This piece is the bottom layer of a brick-built mini quadcopter and ties its four corner beams together; 20,000 are needed a year. Measured from its centre, the corner beams lie on its top face and are held by 4.8 mm pins at X = ±16 and ±24, Y = ±16, each with a 5.8 × 1.5 mm collar half sunk in either part and 5.3 mm sprung lips that open 7 mm below the joint, while a controller housing of 35.2 × 24.2 mm hangs 4.2 mm deep into its middle. The battery tray's four pegs, which snap into the beams, reach 0.3 mm into its holes at X = ±8, Y = ±16. It follows the brick standard of 8 mm pitch and 7.8 mm layers, must let pupils pin other parts on from above, below and both ends, and carries 0.3 N of lift from each rotor at X = ±40, Y = ±43, indoors.

The housing needs a hole in the middle, so I make a closed frame, 55.8 × 39.4 × 7.8 mm, with an opening of 41.4 × 24.6 mm. Each long side has seven upright holes, and each end bar three holes across. All are 4.85 mm halfway through, with 6 mm counterbores for collars and lips. On the built drone, the beams' pins fill eight of the upright holes, and the two at X = 0 take a pin from below. At X = ±8 a pin, which reaches 7.75 mm up from the joint, meets the tray's 8.1 mm pegs 0.25 mm before it is home, so its lips can't open. I have therefore asked the tray's designer to shorten those pegs to 7.75 mm before the parts are made. That will leave 2 × (7.8 − 7.75) = 0.1 mm between the tips, and only then do these four holes take a pin too.

Lift bends a long side by at most 0.3 × 40 = 12 N·mm. Through a hole the section modulus is about 20 mm³, so the stress is 0.6 MPa, and ABS is ample. Injection moulding gives the pin fit straight from the tool.

The mould parts at half height, and the faces lean 0.6° from there. Waisted pockets between the holes leave walls of about 1 mm, so that the beam cools evenly. At the four corners, a solid lump 8 − 4.85 = 3.2 mm thick would stand between the outer cross hole and the upright hole, cool last and perhaps sink. Each therefore has a slot from the end face at Y = ±12, 1.1 mm wide, 5.2 mm high and 5.4 mm deep, which leaves 1 mm to either hole. At the end bars, slides form the cross holes, these slots and 5.4 mm deep pockets. The inner counterbores are open downward, so the core can form them without a slide inside the frame. These bars are 7.2 mm thick, which gives a pin about 0.6 mm of play.

CAD program (CadQuery, mm):

```python
"""Frame. Open frame: two long sides with upright holes, two side bars with holes across."""

import math
import cadquery as cq

DRAFT, BRICK_DRAFT = 1, 0.6
PITCH = 8
BEAM_W, BEAM_H = 7.4, 7.8
HOLE_D, CBORE_H = 4.85, 0.8
CBORE_D = 6  # 6.2 leaves a rim that won't fill
RELIEF_W, RELIEF_R, RELIEF_CORNER = 5.2, 3.45, 0.4
RELIEF_WEB = 1
FRAME_Y = 2 * PITCH
BAR_OUT, BAR_IN = 27.9, 20.7
FRAME_HOLES = 7
BAR_HOLES = 3


def lean(height, angle=DRAFT):
    return height * math.tan(math.radians(angle))


def relief(inset=0):
    """The waisted pocket between two pin holes that lie along X."""
    y, r = RELIEF_W / 2 - inset, RELIEF_R + inset
    x, waist = PITCH / 2 - math.sqrt(r**2 - y**2), PITCH / 2 - r
    return (
        cq.Sketch()
        .segment((-x, -y), (x, -y))
        .arc((x, -y), (waist, 0), (x, y))
        .segment((x, y), (-x, y))
        .arc((-x, y), (-waist, 0), (-x, -y))
        .assemble()
        .vertices()
        .fillet(RELIEF_CORNER - inset)
    )


def relief_core(depth):
    """A drafted pocket from z = 0 up to its floor."""
    floor = relief(lean(depth, BRICK_DRAFT)).moved(cq.Location((0, 0, depth)))
    return cq.Workplane("XY").placeSketch(relief(), floor).loft()


def relief_cores():
    """The pockets from both faces of a beam whose middle plane is z = 0."""
    core = relief_core((BEAM_H - RELIEF_WEB) / 2).translate((0, 0, -BEAM_H / 2))
    return core.mirror("XY", union=True)


def pin_hole():
    """The standard pin hole, with its waist at z = 0 and a counterbore at each end."""
    floor = BEAM_H / 2 - CBORE_H
    half_hole = (
        cq.Workplane("XZ")
        .polyline([
            (0, 0),
            (HOLE_D / 2, 0),
            (HOLE_D / 2 + lean(floor, BRICK_DRAFT), floor),
            (CBORE_D / 2 - lean(CBORE_H), floor),
            (CBORE_D / 2, BEAM_H / 2),
            (0, BEAM_H / 2),
        ])
        .close()
        .revolve(360, (0, 0), (0, 1))
    )
    return half_hole.mirror("XY", union=True)


def bar_recess():
    """The inner counterbore of a cross hole; it is open downward, so that the core forms it."""
    h, floor = BEAM_H / 2, BAR_IN + CBORE_H
    slab = (
        cq.Workplane("XZ")
        .polyline([(BAR_IN - 1, -h), (floor + lean(h), -h), (floor - lean(h), h), (BAR_IN - 1, h)])
        .close()
        .extrude(PITCH / 2, both=True)
    )
    return (
        cq.Workplane("YZ", origin=(BAR_IN - 1, 0, 0))
        .moveTo(-CBORE_D / 2, 0)
        .threePointArc((0, CBORE_D / 2), (CBORE_D / 2, 0))
        .lineTo(CBORE_D / 2 + lean(h), -h)
        .lineTo(-CBORE_D / 2 - lean(h), -h)
        .close()
        .extrude(2 + CBORE_H)
        .intersect(slab)
    )


def bar_hole():
    """A cross hole of the side bar at +X, with its outer counterbore."""
    middle = (BAR_OUT - BAR_IN) / 2
    return (
        cq.Workplane("XY")
        .polyline([
            (BAR_IN, 0),
            (BAR_IN, HOLE_D / 2 - lean(middle, BRICK_DRAFT)),
            (BAR_OUT - CBORE_H, HOLE_D / 2 + lean(middle - CBORE_H, BRICK_DRAFT)),
            (BAR_OUT - CBORE_H, CBORE_D / 2),
            (BAR_OUT, CBORE_D / 2),
            (BAR_OUT, 0),
        ])
        .close()
        .revolve(360, (0, 0), (1, 0))
    )


def place(points, tool):
    """Copies of a tool at the points of a workplane."""
    shape = tool.val()
    return points.eachpoint(lambda loc: shape.moved(loc), useLocalCoordinates=True)


hole, cores, recess, bar = pin_hole(), relief_cores(), bar_recess(), BAR_OUT - BAR_IN

outline = cq.Sketch().rect(2 * BAR_OUT, 2 * FRAME_Y + BEAM_W).vertices().fillet(BEAM_W / 2)
window = (
    cq.Workplane("XY")
    .rect(2 * BAR_IN, 2 * FRAME_Y - BEAM_W)
    .extrude(BEAM_H / 2, taper=-BRICK_DRAFT)
)
frame = (
    cq.Workplane("XY")
    .placeSketch(outline)
    .extrude(BEAM_H / 2, taper=BRICK_DRAFT)
    .cut(window)
    .mirror("XY", union=True)
    .cut(place(cq.Workplane("XY").rarray(PITCH, 2 * FRAME_Y, FRAME_HOLES, 2), hole))
    .cut(place(cq.Workplane("XY").rarray(PITCH, 2 * FRAME_Y, FRAME_HOLES - 1, 2), cores))
)

# holes and pockets across the side bars
depth = bar - CBORE_H - RELIEF_WEB
face = cq.Plane(origin=(BAR_OUT, 0, 0), xDir=(0, 1, 0), normal=(-1, 0, 0))
# slots in the corners, as wide as the pockets' waist
slot = (
    cq.Workplane("XY")
    .placeSketch(cq.Sketch().rect(PITCH - 2 * RELIEF_R, RELIEF_W).vertices().fillet(RELIEF_CORNER))
    .extrude(depth, taper=BRICK_DRAFT)
)
bar_tools = [
    place(cq.Workplane("XY").rarray(1, PITCH, 1, BAR_HOLES), bar_hole()),
    place(cq.Workplane(face).rarray(PITCH, 1, 2, 1), relief_core(depth)),
    place(cq.Workplane(face).rarray(3 * PITCH, 1, 2, 1), slot),
    place(cq.Workplane("XY").rarray(1, PITCH, 1, BAR_HOLES), recess),
]
for angle in (0, 180):
    for tool in bar_tools:
        frame = frame.cut(tool.rotate((0, 0, 0), (0, 0, 1), angle))

result = frame
```
